Five equal heat sensors stand side by side on an arc at the front of a walking rover, 31° apart. Design the body of one; we need 100 a year.

Measure from the arc's centre, along the sensor's axis. A lens film 27 × 26 × 0.5 mm lies with its back at 52.5 mm, centred 13.5 mm up, clamped under a bezel 28.4 × 26.6 × 1 mm by four 1.7 mm tapping screws, 5 mm long, at ±11 and ±10.5 mm from its centre. It needs a clear opening of 21 mm. Behind it stands a circuit board 16 mm wide, 26.6 high and 1 thick, with a round detector can 9.2 mm across on its front. The board's front face must be 14.2 mm behind the lens to put the detector in focus. Its lead leaves at the back, near the bottom.

Flat plates close the sensor above and below, 27 mm apart, each held by two 2.2 mm tapping screws at ±9.7 mm across and 46 mm out. Stay outside a radius of 32 mm. Stray light must not get in from the sides.

At 31° spacing each sensor gets a wedge of room, so the housing is a wedge too: 17.3 mm wide at the back, 28.1 at the lens, with about 1 mm left to its neighbour. Black PA12, printed upright in powder, suits the slots and bosses and needs no tool for 100 a year.

Top and bottom stay open because the plates close them. The board therefore slides in from below, into slots with 0.3 mm of play on each side of it, and those slots set the focus.

The front wall is 1.2 mm with a 21 mm window, and the film lies flat against it. Behind it, 4 mm bosses give the lens screws depth that the wall lacks. Two 4.6 mm columns run the full height and take the plates' screws at both ends, in 1.7 mm pilot holes 7 mm deep. A notch 4 mm wide and 5 high lets the lead out.

CAD program (CadQuery, mm):

```python
"""Sensor housing. Looks along +y from the arc's centre; z counts up from the lower plate. The lens lies on its front wall, and the board slides into its slots."""

import math
import cadquery as cq

SIDES = (-1, 1)
PILOT = {1.7: 1.3, 2.2: 1.7}  # core hole for each tapping screw
HEAD_STEP = 31
HEAD_FRONT = 54
HEAD_BACK = 33
HEAD_H = 27
HEAD_SPREAD = math.tan(math.radians(HEAD_STEP / 2))
HEAD_SCREW_X, HEAD_SCREW_R = 9.7, 46
LENS_D = 22
BEZEL_T = 1
LENS_SCREW = (11, 10.5)
LENS_SCREWS = [(side * LENS_SCREW[0], end * LENS_SCREW[1]) for side in SIDES for end in SIDES]
LENS_T = 0.5
LENS_WINDOW = 21
LENS_SEAT = HEAD_FRONT - BEZEL_T - LENS_T
PYRO_R = 37
PYRO_W = 16
SLOT_PLAY = 0.3  # on each side of a board
SMALL_BOARD_T = 1


def both_sides(half):
    """Points on the +x side, and their mirror images."""
    return [*half, *[(-x, y) for x, y in reversed(half)]]


half = lambda r: r * HEAD_SPREAD - 0.5
board_front, wall = PYRO_R + SMALL_BOARD_T + 2 * SLOT_PLAY, 1.2
lip, board_lip = LENS_D / 2 + 0.3, PYRO_W / 2 - 1.2
room = [
    (board_lip, HEAD_BACK + wall), (board_lip, PYRO_R), (PYRO_W / 2 + SLOT_PLAY, PYRO_R), (PYRO_W / 2 + SLOT_PLAY, board_front), (board_lip, board_front),
    (board_lip, board_front + 1), (half(board_front + 2) - wall, board_front + 2), (lip, HEAD_SCREW_R + 1), (lip, LENS_SEAT - wall),
]
screws = [(side * HEAD_SCREW_X, HEAD_SCREW_R) for side in SIDES]
front = cq.Plane((0, LENS_SEAT, HEAD_H / 2), (-1, 0, 0), (0, 1, 0))

# bosses for the lens's screws
boss_l = LENS_SEAT - HEAD_SCREW_R
bosses = (
    cq.Workplane(front).pushPoints(LENS_SCREWS).circle(2).extrude(-boss_l)
    .intersect(cq.Workplane(front).rect(2 * lip + 1, HEAD_H).extrude(-boss_l))
)

housing = (
    cq.Workplane("XY")
    .polyline(both_sides([(half(HEAD_BACK), HEAD_BACK), (half(LENS_SEAT), LENS_SEAT)])).close()
    .extrude(HEAD_H)
    .edges("|Z").fillet(0.8)
    .cut(cq.Workplane("XY").polyline(both_sides(room)).close().extrude(HEAD_H))
    .union(cq.Workplane("XY").pushPoints(screws).circle(2.3).extrude(HEAD_H))
    .union(bosses)
    .cut(cq.Workplane(front).circle(LENS_WINDOW / 2).extrude(-wall))
    .cut(cq.Workplane(front).pushPoints(LENS_SCREWS).circle(PILOT[1.7] / 2).extrude(-4.3))
)
for z, depth in ((HEAD_H, -7), (0, 7)):
    housing = housing.cut(
        cq.Workplane("XY", origin=(0, 0, z)).pushPoints(screws).circle(PILOT[2.2] / 2).extrude(depth)
    )
housing = housing.cut(
    cq.Workplane("XY", origin=(0, HEAD_BACK, 0)).rect(4, 3 * wall).extrude(5)  # way out for the lead
)

result = housing
```
